Warm air leaves a robot's cabinet through a filtered side vent. Four fans have to be held against the filter's inner face. The datum is the middle of the vent.

- Filter cassette: 440 wide, 868 high, held by four M5 screws at ±208 across and ±416 up, which also pass through this part. Its frame is 22 wide; within that, the mesh lies 4 back from the inner face.
- Vent opening in the frame: 460 x 878.
- Fans: 200 x 200, 0.9 kg each, air passage 188, four M4 screws on a 174 square. They are screwed on from the cabinet side, where a spanner can't reach behind.
- A shelf divides the cabinet from 121 to 118 below the middle. Each bay needs two fans.
- Air must not slip back round the fans.
- Outdoor air, -10 to 60 °C; 200 a year.

One sheet does both jobs: it carries the fans and closes the rest of the filter's face. I laser and fold it from 5052 aluminium, 2 mm thick, which takes pressed nuts and needs no paint. It has the filter's outline of 440 x 868, so the same four screws hold both.

The fans stand at ±103 across, which leaves 6 mm between their frames and 18 mm of sheet between the openings. The openings are 188, like the fans' own passage, so no edge stands in the air.

One pair is centred 290 below the middle and the other 110 above. Their frames then end 69 below the shelf and start 128 above it, and each bay has its own pair.

Sixteen holes of 5.4 take M4 clinch nuts, so the fans go on from one side. The nuts stand 2 proud toward the filter, inside its frame and 2 short of its mesh. At 3.6 kg in all, they carry little.

Both long edges are folded 15 mm toward the cabinet, with the width kept at 440 outside. A flat sheet would be too limp. It is held only at its corners, 832 apart in height: 1 g sideways on fans and sheet, 5 kg, would bow it by about 9 mm, and a fan pressure of 50 Pa by about 3 mm. It would rattle, and air would slip back along its long edges. The folds make the sheet about 13 times as stiff and keep the bow of its long edges under 1 mm in either case. They stand 15 outside the fans' frames, and the heads of the four corner screws still sit on flat sheet.

The model, in FreeCAD:

```python
"""Fan plate."""

import FreeCAD as App
import Part
from FreeCAD import Vector

SIDES = (1, -1)
SHEET = 2
DECK_Z = 452
FRAME_Z = 1450
WALL_H = FRAME_Z - DECK_Z
STATIONS = (84, 690, 1260, 1796)
TUBE = 40
SILL_H = 60
POST_L = WALL_H - 2 * SILL_H
VENT_POST_Y = 190
BAFFLE_GAP = 2
VENT_OPENING = STATIONS[1] - VENT_POST_Y - TUBE
BAFFLE_W = VENT_OPENING - 2 * BAFFLE_GAP
BAFFLE_H = POST_L - 2 * BAFFLE_GAP
EDGE_FOLD = 15  # outside height of the folded long edges, which keep the sheet from bowing off the filter
FILTER_SCREWS = [(a * 208, b * 416) for a in SIDES for b in SIDES]
FAN, FAN_SCREW, FAN_SPOTS = 200, 87, [(a * 103, z) for a in SIDES for z in (-290, 110)]


def block(w, h, top, r):
    """A block from the free edge of the folds up to top, with its long upper edges rounded."""
    box = Part.makeBox(w, h, top + EDGE_FOLD, Vector(-w / 2, -h / 2, -EDGE_FOLD))
    edges = [e for e in box.Edges if abs(e.CenterOfMass.y) < 0.01 and abs(e.CenterOfMass.z - top) < 0.01 and e.Length > h - 0.01]
    return box.makeFillet(r, edges)


def holes(d, spots, a, b):
    return [Part.makeCylinder(d / 2, b - a, Vector(x, y, a)) for x, y in spots]


CLINCH = {3: (4.2, 6.3, 1.5), 4: (5.4, 7.9, 2), 5: (6.4, 8.7, 2), 6: (8.7, 11, 4)}  # hole, body, height
FAN_SCREWS = [(x + a * FAN_SCREW, z + b * FAN_SCREW) for x, z in FAN_SPOTS for a in SIDES for b in SIDES]

w, h = BAFFLE_W - 16, BAFFLE_H - 6
plate = block(w, h, 0, 2 * SHEET).cut(block(w - 2 * SHEET, h, -SHEET, SHEET))

# the free corners of the folds
corners = [e for e in plate.Edges if abs(e.CenterOfMass.z + EDGE_FOLD) < 0.01 and abs(abs(e.CenterOfMass.y) - h / 2) < 0.01]
plate = plate.makeFillet(3, corners)

plate = plate.cut(
    holes(FAN - 12, FAN_SPOTS, -SHEET, 0)
    + holes(5.5, FILTER_SCREWS, -SHEET, 0)
    + holes(CLINCH[4][0], FAN_SCREWS, -SHEET, 0)
)

result = plate
Part.show(result)
```
